A spacer is needed between the base of an optical encoder and its circuit board. It also closes off the glass disc, which must stay free of dust and stray light.

Datum: the base's rear face, on the axis; angles anticlockwise from the right, seen from the rear.
- Base and board: both 50 mm across; the board's underside must lie at z 6.
- Three M3 screws clamp the board through the spacer into the base, at radius 21, at 90°, 215° and 325°.
- Two dowels of 2.5 mm at radius 21.3, at 0° and 180°, locate the board and pass freely.
- The disc turns inside, 33 mm across.
- Two lamp wires rise at radius 21, 135°.
- Air at 80 °C, 12,000 a year.

The dowels set the board's position, so this piece only has to hold a height and shut the gap. That suits a moulding that needs no machining: black PBT with 30 % glass, which stays stiff under the screws at 80 °C and stops light.

It is a closed ring, 50 mm across and 6 mm high. The wall is about 1.6 mm, which keeps its inside at radius 23.3 or more; the dowels reach 22.55.

Three bosses, 6.6 mm wide, grow inward from the wall round the screws and carry the clamping force straight through. Their tips end at about radius 17.6, and the disc turns at 16.5. Their uneven spacing leaves only one angle at which the ring fits.

Outside, inside and screw holes all have 1° of draft. The holes are 3.6 mm at the top and 3.4 at the bottom, so an M3 screw passes everywhere.

The part in FreeCAD (millimetres):

```python
"""Dust ring. Stands between base and board and closes the disc's room. Its die parts at z = 0."""

import math
import FreeCAD as App
import Part
from FreeCAD import Vector

CLEAR = {3: 3.4, 4: 4.5, 5: 5.5}
ENCODER_D = 50
RING_H, RING_WALL, RING_BOSS_D = 6, 1.6, 6.6
BOARD_SCREW_R, BOARD_SCREW_ANGLES = 21, (90, 215, 325)  # uneven, so that ring and board fit one way


def polar(radius, angle):
    return radius * math.cos(math.radians(angle)), radius * math.sin(math.radians(angle))


BOARD_SPOTS = [polar(BOARD_SCREW_R, angle) for angle in BOARD_SCREW_ANGLES]
DRAFT = RING_H * math.tan(math.radians(1))


def room_wire(z, inset):
    """Outline of the room at height z, drawn in by inset, with rounded corners beside the bosses."""
    room_r = ENCODER_D / 2 - RING_WALL - inset
    boss_r = RING_BOSS_D / 2 + inset
    corner_r = 0.8 - inset
    corner_y = boss_r + corner_r
    corner_x = math.sqrt((room_r - corner_r) ** 2 - corner_y ** 2)
    swing = math.degrees(math.atan2(corner_y, corner_x))
    end_x, end_y = polar(room_r, swing)
    mid_x, mid_y = polar(corner_r, (90 - swing) / 2)

    edges = []
    following = BOARD_SCREW_ANGLES[1:] + (BOARD_SCREW_ANGLES[0] + 360,)
    for angle, next_angle in zip(BOARD_SCREW_ANGLES, following):
        turn = App.Rotation(Vector(0, 0, 1), angle)
        points = [
            turn.multVec(Vector(x, y, z))
            for x, y in (
                (end_x, -end_y),
                (corner_x + mid_x, -corner_y + mid_y),
                (corner_x, -boss_r),
                (BOARD_SCREW_R, -boss_r),
                (BOARD_SCREW_R - boss_r, 0),
                (BOARD_SCREW_R, boss_r),
                (corner_x, boss_r),
                (corner_x + mid_x, corner_y - mid_y),
                (end_x, end_y),
            )
        ]
        wall_mid = Vector(*polar(room_r, (angle + next_angle) / 2), z)
        wall_end = Vector(*polar(room_r, next_angle - swing), z)
        edges += [
            Part.Arc(points[0], points[1], points[2]).toShape(),
            Part.LineSegment(points[2], points[3]).toShape(),
            Part.Arc(points[3], points[4], points[5]).toShape(),
            Part.LineSegment(points[5], points[6]).toShape(),
            Part.Arc(points[6], points[7], points[8]).toShape(),
            Part.Arc(points[8], wall_mid, wall_end).toShape(),
        ]
    return Part.Wire(edges)


ring = Part.makeCone(ENCODER_D / 2, ENCODER_D / 2 - DRAFT, RING_H)
room = Part.makeLoft([room_wire(0, DRAFT), room_wire(RING_H, 0)], True, True)
hole_r = CLEAR[3] / 2 + 0.1
holes = [Part.makeCone(hole_r - DRAFT, hole_r, RING_H, Vector(x, y, 0)) for x, y in BOARD_SPOTS]

result = ring.cut([room] + holes)
Part.show(result)
```
